Design the pump casing for a stirred laboratory bath. It collects liquid from a 64 mm impeller, feeds an outside loop, and throws a jet forward that stirs the samples even with the loop shut.

Datum: pump axis at the lower ends of four 8 mm posts, tapped M4, 48 mm out on the x and y axes; y rearward, z up, in mm. The impeller turns clockwise from above between z = -1.8 and 7.7. A flat cover closes the casing below, but for a 26 mm eye on the axis that lets the liquid in. The 14 mm shaft enters from above through a loose bush, 16 x 8 with a 22 x 1 flange at its lower end, which needs 1 mm of float all round.

The feed pipe, 9.52 in diameter, ends at (22, -40, 9) and seals on a 9.5 x 1.5 O-ring. A baffle at y = -89 is open below z = 2.5, and below 14.5 from x = 7 to 37.

The pump is lowered through a coil of 118 clear bore. Pressure is 0.5 bar, in water, glycol or silicone oil at -25 to 150 °C. 3,000 a year.

Chamber, outlet, seats and jet all open downward, so one core forms them in a single pull. I mould the casing in PPS with 40% glass for stiffness in hot liquid, with a 2.5 mm chamber wall on a 3 mm flange.

The chamber is 70 mm across and 12 mm high, leaving 3 mm round the impeller and over 1 mm above and below. An outlet 14 mm wide leads forward to the pipe. The flange follows it and reaches 56.7 mm from the axis, inside the coil's 59 mm.

The O-ring seat is 12 mm across. Its 1.24 mm gap round the pipe squeezes the 1.5 mm cord by 0.26 mm, and a 15° mouth lets the ring in. The bush has an 18 mm bore, and pressure lifts its flange against the shoulder, so it throttles leakage without forcing the shaft.

A notch in the outlet's end, 5.5 mm wide and 5 mm high, aims under the baffle. At 0.5 bar it passes roughly 25 mm² x 10 m/s x 0.65 = 10 L/min, to be tested.

CAD program (FreeCAD, mm):

```python
"""Casing. The shaft hangs on the motor's bearings alone; the bush floats with it, and pressure holds its flange to the roof.
Here z = 0 is the flange's underside, 3 mm below the brief's datum at the posts' ends."""

from math import radians, tan
import FreeCAD as App
import Part
from FreeCAD import Vector

WALL, RIB, DRAFT = 3.0, 2.5, 1.0  # mouldings
RIB_R = RIB / 2
SEAT_R = 0.4
POST_R = 48
PUMP_SQUARE = 80
CHAMBER_D = 70
CHAMBER_H = 12
OUTLET_W = 14
NOZZLE = (5.5, 5)
BUSH_D, BUSH_L, BUSH_FLANGE, BUSH_FLOAT = 16, 8, (22, 1), 1
PIPE_RING_SEAT = (12, 4)
LEAD_IN_L, LEAD_IN_ANGLE = 1.5, 15  # on the pipe's end and the seat's mouth, ISO 3601-2
LEAD_IN_STEP = LEAD_IN_L * tan(radians(LEAD_IN_ANGLE))
PIPE_X = 22
PIPE_Y = -40
POSTS = [(POST_R, 0), (0, POST_R), (-POST_R, 0), (0, -POST_R)]
PIPE_HOLE = 9.6


def pump_square(t):
    """The flange that motor, casing and casing cover share."""
    flange = Part.makeBox(PUMP_SQUARE, PUMP_SQUARE, t, Vector(-PUMP_SQUARE / 2, -PUMP_SQUARE / 2, 0))
    flange = flange.makeFillet(6, [e for e in flange.Edges if e.BoundBox.ZLength > t / 2])
    flange.rotate(Vector(0, 0, 0), Vector(0, 0, 1), 45)
    for x, y in POSTS:
        flange = flange.cut(Part.makeCylinder(2.25, t + 2, Vector(x, y, -1)))
    return flange


def outlet_outline(grow, z=0):
    r = OUTLET_W / 2 + grow
    left, right = PIPE_X - r, PIPE_X + r
    return Part.Wire([
        Part.LineSegment(Vector(right, PIPE_Y, z), Vector(right, 0, z)).toShape(),
        Part.Arc(Vector(right, 0, z), Vector(PIPE_X, r, z), Vector(left, 0, z)).toShape(),
        Part.LineSegment(Vector(left, 0, z), Vector(left, PIPE_Y, z)).toShape(),
        Part.Arc(Vector(left, PIPE_Y, z), Vector(PIPE_X, PIPE_Y - r, z), Vector(right, PIPE_Y, z)).toShape(),
    ])


def make_casing_flange(t):
    outlet = Part.Face(outlet_outline(RIB + 1.5)).extrude(Vector(0, 0, t))
    return pump_square(t).fuse(outlet).removeSplitter()


def chamber(grow):
    """The room round the impeller with its tangential outlet."""
    height = CHAMBER_H + grow
    room = Part.makeCone(CHAMBER_D / 2 + grow, CHAMBER_D / 2 + grow - 0.25, height)
    room.rotate(Vector(0, 0, 0), Vector(0, 0, 1), -50)  # the cone's seam lies inside the outlet
    outlet = Part.makeLoft([outlet_outline(grow),
                            outlet_outline(grow - height * tan(radians(DRAFT)), height)], True, True)
    room = room.fuse(outlet).removeSplitter()
    # the two upright corners between the round wall and the outlet
    corners = [e for e in room.Edges if e.BoundBox.ZLength > height / 2 and e.CenterOfMass.y > PIPE_Y + 1]
    room = room.makeFillet(RIB, corners)
    roof = max(room.Faces, key=lambda f: f.CenterOfMass.z)
    return room.makeFillet(RIB_R + grow, roof.Edges)


def nozzle():
    outlines = []
    for z, inset in ((0, 0), (NOZZLE[1], NOZZLE[1] * tan(radians(5)))):
        x, y = NOZZLE[0] / 2 - inset, 6 - inset
        corners = [Vector(PIPE_X + i * x, PIPE_Y - 10 + j * y, z)
                   for i, j in ((-1, -1), (1, -1), (1, 1), (-1, 1), (-1, -1))]
        outlines.append(Part.makePolygon(corners))
    return Part.makeLoft(outlines, True, True)


def add_boss(body, boss, top):
    """Fuse a boss to a body whose upper face is at height top, and round its foot."""
    body = body.fuse(boss).removeSplitter()
    foot = [e for e in body.Edges
            if all(v.Z < top + 0.01 and boss.isInside(v.Point, 0.01, True) for v in e.Vertexes)]
    return body.makeFillet(RIB_R, foot)


casing = add_boss(make_casing_flange(WALL), chamber(RIB), WALL)
for (x, y), bore, (seat, depth) in (((0, 0), BUSH_D + 2 * BUSH_FLOAT, (BUSH_FLANGE[0] + 2 * (BUSH_FLOAT + SEAT_R), BUSH_FLANGE[1])),
                                    ((PIPE_X, PIPE_Y), PIPE_HOLE + 0.2, PIPE_RING_SEAT)):
    boss = Part.makeCone(bore / 2 + WALL, bore / 2 + WALL - 0.15, BUSH_L, Vector(x, y, CHAMBER_H))
    casing = add_boss(casing, boss, CHAMBER_H + RIB)
    recess = Part.makeCylinder(seat / 2, 2 * depth, Vector(x, y, CHAMBER_H - depth))
    recess = recess.makeFillet(SEAT_R, [e for e in recess.Edges if e.CenterOfMass.z > CHAMBER_H + depth - 0.01])
    hole = Part.makeCylinder(bore / 2, CHAMBER_H + BUSH_L + 2, Vector(x, y, -1))
    casing = casing.cut(hole).cut(recess)
casing = casing.cut(chamber(0)).cut(nozzle())
# the ring's lead-in
casing = casing.cut(Part.makeCone(PIPE_RING_SEAT[0] / 2 + 2 * LEAD_IN_STEP, PIPE_RING_SEAT[0] / 2, 2 * LEAD_IN_L,
                                  Vector(PIPE_X, PIPE_Y, CHAMBER_H - LEAD_IN_L)))

result = casing.removeSplitter()
Part.show(result)
```
